Front sixth of a tube heater's inner lining, between the wire coil and the outer lining. Positions are along the axis from mid-length, positive to the gas end; angles are from the front.

- Coil: up to 1,250 °C, outside radius 129 mm cold and 132.6 mm hot and aged.
- Outer lining: inside radius 152 mm. End rings of insulation start at ±480 mm.
- Rows of ceramic spacers, 10 mm wide, stand at ±30°. Their flanks have undercuts that could key a strip.
- Four leads, 20 mm wide and 5 mm thick along the axis, stand straight out from the coil at 0°, at −443.5, −243.5, 256.5 and 456.5 mm. They are in place before this piece goes on. The end ones move 4 mm along the axis when hot.
- Three 4 mm thermocouples pass at 0°, at −341.5, 0 and 341.5 mm, each set up to 2 mm either way.
- It carries no load. 20 a year.

Next to wire at 1,250 °C the lining must insulate and stay put, so it is ceramic fibre board. A vacuum-formed profile is sawn to 960 mm and drilled.

The section is a 60° sector from 134 to 152 mm radius. The inner face leaves 1.4 mm to the coil when it is hot and aged. Each long edge is cut back 5 mm to make room for half a spacer.

The edges are plain. A keyed strip would have to slide in along the axis, and the leads block that way. This one is pushed straight in over them and cemented to the outer lining.

The lead holes are 26 mm. A 5 × 20 mm lead has 5.8 mm of room along the axis in them, more than the 4 mm it moves. The thermocouple holes are 8.5 mm, which allows a 4 mm sheath its 2 mm of setting each way and leaves 0.25 mm to spare.

The part in build123d (millimetres):

```python
"""Front inner strip."""

from functools import cache
from math import atan, degrees, pi
from build123d import *

RIGHT = (1, 0, 0)
BACK = (0, 1, 0)
FRONT = (0, -1, 0)
FURNACE_L = 1372
MID_X = FURNACE_L / 2
AXIS_Z = 1028
WIRE_D = 8
COIL_R = 125
COIL_PITCH = 20
ZONE_TURNS = (10, 25, 10)
TURNS = sum(ZONE_TURNS)
COIL_L = TURNS * COIL_PITCH
LEAD_ANGLE = degrees(atan(COIL_PITCH / (2 * pi * COIL_R)))
LEAD_ZS = [COIL_PITCH * sum(ZONE_TURNS[:k]) - COIL_L / 2 for k in range(4)]
LEAD_T = 5
LEAD_ROOM = 26
SPIKE_ZS = (-341.5, 0, 341.5)
SPIKE_D = 4
SPIKE_SET = 2
ROWS = 6
SPACER_W = 10
KEY_RS = (14, 18)
STRIP_R = 134
SEGMENT_R = 152
SHELL_R = 190
LINING_L = 960


def facing(point, way, x_way=None):
    """A place whose z axis points the given way."""
    return Location(Plane(origin=point, x_dir=x_way or (BACK if way[0] else RIGHT), z_dir=way))


def on(places, points, z=0):
    """The points (x, y) on each of the places, at the height z over it."""
    return [at * Pos(x, y, z) for at in places for x, y in points]


HEATER = facing((MID_X, 0, AXIS_Z), RIGHT, FRONT)
LEAD_AT = [HEATER * Pos(0, 0, z) * Rot(LEAD_ANGLE, 0, 0) * Pos(COIL_R, 0, WIRE_D / 2) for z in LEAD_ZS]
LEAD_BUSH_AT = [at * facing((SHELL_R - COIL_R, 0, LEAD_T / 2), RIGHT) for at in LEAD_AT]
SPIKE_HOLDER_AT = [HEATER * facing((SHELL_R, 0, z), RIGHT) for z in SPIKE_ZS]
CUT = Mode.SUBTRACT
ON_BASE = (Align.CENTER, Align.CENTER, Align.MIN)


def outline_of(points, plane):
    """A sketch through points (u, v), or (u, v, radius) where the corner is round."""
    with BuildSketch(plane) as outline:
        Polygon(*[point[:2] for point in points], align=None)
        for u, v, radius in (point for point in points if len(point) == 3):
            fillet(outline.vertices().sort_by_distance((u, v, 0))[0], radius)
    return outline.sketch


def drill(places, screws, d, depth=12):
    """Plain round holes, which run this deep from the places in screws against their z axes, in the piece that stands at the given places."""
    with Locations(*[at.inverse() * screw * Pos(0, 0, -depth) for at in places for screw in screws]):
        Cylinder(d / 2, depth, align=ON_BASE, mode=CUT)


def lining(inside, outside, angle, length=LINING_L, middle=0):
    """A sector of the heater's wall, centred on the angle middle."""
    wall = [(inside, -length / 2), (outside, -length / 2), (outside, length / 2), (inside, length / 2)]
    revolve(outline_of(wall, Plane.XZ.rotated((0, 0, middle - angle / 2))), Axis.Z, angle)


def heater_ports(lead):
    drill([HEATER], on(LEAD_BUSH_AT, [(0, 0)], 1), lead, 70)
    drill([HEATER], on(SPIKE_HOLDER_AT, [(0, 0)], 1), SPIKE_D + 2 * SPIKE_SET + 0.5, 70)


@cache
def make_front_inner_strip():
    with BuildPart() as strip:
        lining(STRIP_R, SEGMENT_R, 360 / ROWS)
        with PolarLocations(COIL_R + sum(KEY_RS) / 2, ROWS, 180 / ROWS):
            Box(40, SPACER_W, LINING_L, mode=CUT)
        heater_ports(LEAD_ROOM)
    return strip.part


result = make_front_inner_strip()
```
